A robot's laser scanner, 0.26 kg with a 56 mm square base, stands in a front corner of the body and must keep its scanning plane level. Its four M3 screws sit on a 44 mm square round its axis. Two M5 posts carry it from below, 45.25 mm to either side of the axis on a line parallel to two of the base's edges. The body's curved wall passes 46 mm from the axis, square to that line. Make 200 a year, for dry indoor use.

The posts stand outside the scanner's base, so a plate has to bridge them. With only 0.26 kg to carry, a flat sheet will do, and flatness matters more than strength: I take 5 mm aluminium, laser cut and left unbent. Five millimetres also give the M3 screws a full thread, so the scanner is screwed on from above with no nuts beneath.

The middle is a 60 mm square, 2 mm larger than the base all round and at least 10 short of the wall. From it two ears taper to the posts and end 9 mm beyond the centres of their 5.5 mm holes. These holes are wide enough to take up small errors of the posts. The plate is painted black.

The part in CadQuery (millimetres):

```python
"""Lidar plate."""

import math
import cadquery as cq

CLEAR = {3: 3.4, 4: 4.5, 5: 5.5, 6: 6.6, 8: 9, 10: 11}
LIDAR_BASE = 56
LIDAR_HOLES = 44
SHEET_T = 5
LIDAR_POST = 32

LIDAR_SPAN = LIDAR_POST * math.sqrt(2)

half = LIDAR_BASE / 2 + 2
outline = [
    (-LIDAR_SPAN - 9, 9),
    (-half, half),
    (half, half),
    (LIDAR_SPAN + 9, 9),
    (LIDAR_SPAN + 9, -9),
    (half, -half),
    (-half, -half),
    (-LIDAR_SPAN - 9, -9),
]

result = (
    cq.Workplane("XY")
    .polyline(outline)
    .close()
    .extrude(SHEET_T)
    .edges("|Z and (<X or >X)")
    .fillet(8)
    .edges("|Z and (<Y or >Y)")
    .fillet(6)
    .faces(">Z")
    .workplane(origin=(0, 0, 0))
    .pushPoints([(-LIDAR_SPAN, 0), (LIDAR_SPAN, 0)])
    .hole(CLEAR[5])
    .faces(">Z")
    .workplane(origin=(0, 0, 0))
    .rarray(LIDAR_HOLES, LIDAR_HOLES, 2, 2)
    .hole(3)
)
```
